A robot arm's cast base is open underneath, where its supply wires run. This part closes the opening before the base is bolted to a pedestal.

Heights are from the pedestal's surface, upward.
- The base has a round recess, 203.2 mm across, with its ceiling at 3.5 mm.
- In the ceiling are six M3 threads, 6.5 mm deep, evenly spaced on a 192 mm circle.
- Inside them lies a foam ring, 180 to 186 mm across and 2.5 mm thick, in a rebate 1.7 mm deep. It must be squeezed flush with the ceiling.
- Nothing may reach below the pedestal's surface. The base's rim carries the load.
- Dust, splashes and oil mist, to IP54; 0 to 50 °C.
- 600 a year.

The cover carries no load beyond the foam's push, so a flat disc is enough. I laser cut it from 5052 sheet, which resists corrosion and needs no tool.

It is 202 mm across, which leaves 0.6 mm all round in the recess. At 3 mm thick it lies against the ceiling and ends 0.5 mm above the pedestal, so it can't lift the base off its rim.

Raised screw heads would use up that 0.5 mm, so the six holes are countersunk from below. An M3 countersink goes 1.66 mm deep and leaves 1.34 mm of straight hole under the head. Thinner sheet would eat into that. M3 × 8 screws then reach 5 mm into the threads. The holes lie outside the foam ring, so water that creeps along a screw stays outside the seal.

The model, in build123d:

```python
"""Base cover. Closes the base from below. z = 0 is its underside, 0.5 mm above the pedestal's surface."""

from functools import cache
from typing import NamedTuple
from build123d import *

COVER_D = 202
COVER_T = 3
CLEAR = {2.5: 2.9, 3: 3.4, 4: 4.5, 5: 5.5, 6: 6.6, 8: 9, 10: 11, 12: 13.5}
SUNK_HEAD = 2.24


class Bolts(NamedTuple):
    """A circle of screws."""
    count: int
    m: float
    length: float
    circle: float
    start: float = 0

    @property
    def angles(self):
        return [self.start + 360 * k / self.count for k in range(self.count)]


COVER_SCREWS = Bolts(6, 3, 8, 192)
UP = (Align.CENTER, Align.CENTER, Align.MIN)
FLIP = Rot(180, 0, 0)


def axial(bolts, z, down=False):
    """Places on a screw circle; their heads look up, or down."""
    return [Rot(0, 0, a) * Pos(bolts.circle / 2, 0, z) * (FLIP if down else Location()) for a in bolts.angles]


def half_section(*corners):
    """Section of a round piece from corners (r, z). A third number chamfers the corner, or rounds it if negative."""
    with BuildSketch(Plane.XZ) as section:
        Polygon(*[c[:2] for c in corners], align=None)
        for r, z, size in (c for c in corners if len(c) == 3):
            corner = section.vertices().sort_by_distance((r, z, 0))[0]
            chamfer(corner, size) if size > 0 else fillet(corner, -size)
    return section.sketch


def turned(section):
    with BuildPart() as piece:
        revolve(section, Axis.Z)
    return piece.part


@cache
def sunk_hole(m, depth):
    head, shank = SUNK_HEAD * m / 2, CLEAR[m] / 2
    return turned(half_section((0, 0.6), (0, -depth), (shank, -depth), (shank, shank - head), (head + 0.6, 0.6)))


def drill(hole, places):
    """Cuts a hole at each place in the piece that is being built."""
    with Locations(*places):
        add(hole, mode=Mode.SUBTRACT)


with BuildPart() as piece:
    Cylinder(COVER_D / 2, COVER_T, align=UP)
    drill(sunk_hole(COVER_SCREWS.m, COVER_T), axial(COVER_SCREWS, 0, down=True))

result = piece.part
```
